A plasma cleaner's rear panel guards high voltage, and a switch must open when the panel comes off. The upright at the rear left corner holds panel and switch, and supports the top cover.

Positions in mm from the cabinet's middle (x, left negative), front (y) and underside (h):

- Rear panel: inside face y 458.5, left edge x -229; M5 screws from behind at x -214, h 25 and 302.
- Shell: its rear return has its inside face at y 458.5 too, and is flat from x -230 to -232.
- Switch: 25 deep from the panel forward, mounted on an upright face at x -200 that looks to the middle. M3 screws 19 ahead of the panel, at h 389 and 411.
- Cover: its rear edge, at y 457 to 458.5, stands on the post at h 458 with about 10 N.
- Floor: top at h 2. A cross member on it ends at y 430.

200 a year, for use indoors.

Panel and switch need two faces square to each other, so the post is an angle, laser-cut and folded from 1.5 mm DC01. It runs from the floor at 2 mm up to 458 mm, where its end carries the cover's edge. The 10 N there is no load for it.

The rear face is 32 mm wide, from x -200 to -232. The panel lies on most of it, and the last 2 mm lap the shell's return, where weld stitches join them. The other leg is 27 mm deep. The switch needs 25 mm of that, and the cross member on the floor begins 1.5 mm further on.

Threads cut in 1.5 mm sheet would hold barely two turns of M5. The holes are therefore made for press nuts: 6.4 mm for the panel's two screws and 4.2 mm for the switch's. With the nuts fixed in the post, every screw goes in from one side. The post is powder-coated after it is welded into the cabinet.

CAD program (OpenSCAD, mm):

```openscad
// Left rear post. The origin lies at the cabinet's x -200, y 458.5 and h 0; x, y and z run as the brief's x, y and h.

$fn = 96;

CAB_W = 524;
CAB_H = 490;
CORNER_R = 30;
CHEEK_W = 32;
SKIN_T = 1.5;
FRAME_T = 2;
PANEL_W = CAB_W - 2 * CHEEK_W;
COVER_TAIL = 32;
POST_X = 200;
POST_LEG = 27;
POST_H = CAB_H - COVER_TAIL;  // the cover's tail stands on the posts
REAR_SCREW_X = 214;
REAR_SCREW_H = [25, 302, 470];
SWITCH_H = 400;
SWITCH_SET_IN = 19;
SWITCH_PITCH = 22;
CLINCH_3_HOLE = 4.2;
CLINCH_5_HOLE = 6.4;
TO_BACK = [-90, 0, 0];
TO_RIGHT = [0, 90, 0];
EPS = 0.01;

function arc(centre, r, from, to) =
    let (steps = $fn / 4)
    [for (i = [0:steps])
        let (a = from + (to - from) * i / steps)
        centre + r * [cos(a), sin(a)]];

// Section of bent sheet: the outer faces meet at the origin, the inside radius is t.
module folded(width, leg, t) {
    centre = [2 * t, -2 * t];
    polygon(concat(
        [[width, 0]],
        arc(centre, 2 * t, 90, 180),
        [[0, -leg], [t, -leg]],
        arc(centre, t, 180, 90),
        [[width, -t]]
    ));
}

// A hole through the sheet, down from its place.
module bore(d, depth) {
    translate([0, 0, -depth - EPS])
        cylinder(d = d, h = depth + 2 * EPS);
}

// The right-hand angle behind the shell's rear edge, from that height up.
module rear_post(low) {
    width = PANEL_W / 2 + CHEEK_W - CORNER_R - POST_X;
    difference() {
        translate([0, 0, low])
            linear_extrude(height = POST_H - low)
                folded(width, POST_LEG, SKIN_T);
        for (h = REAR_SCREW_H)
            if (low < h && h < POST_H)
                translate([REAR_SCREW_X - POST_X, 0, h])
                    rotate(TO_BACK)
                        bore(CLINCH_5_HOLE, SKIN_T);
    }
}

difference() {
    mirror([1, 0, 0])
        rear_post(FRAME_T);
    for (side = [-1, 1])
        translate([0, -SWITCH_SET_IN, SWITCH_H + side * SWITCH_PITCH / 2])
            rotate(TO_RIGHT)
                bore(CLINCH_3_HOLE, SKIN_T);
}
```
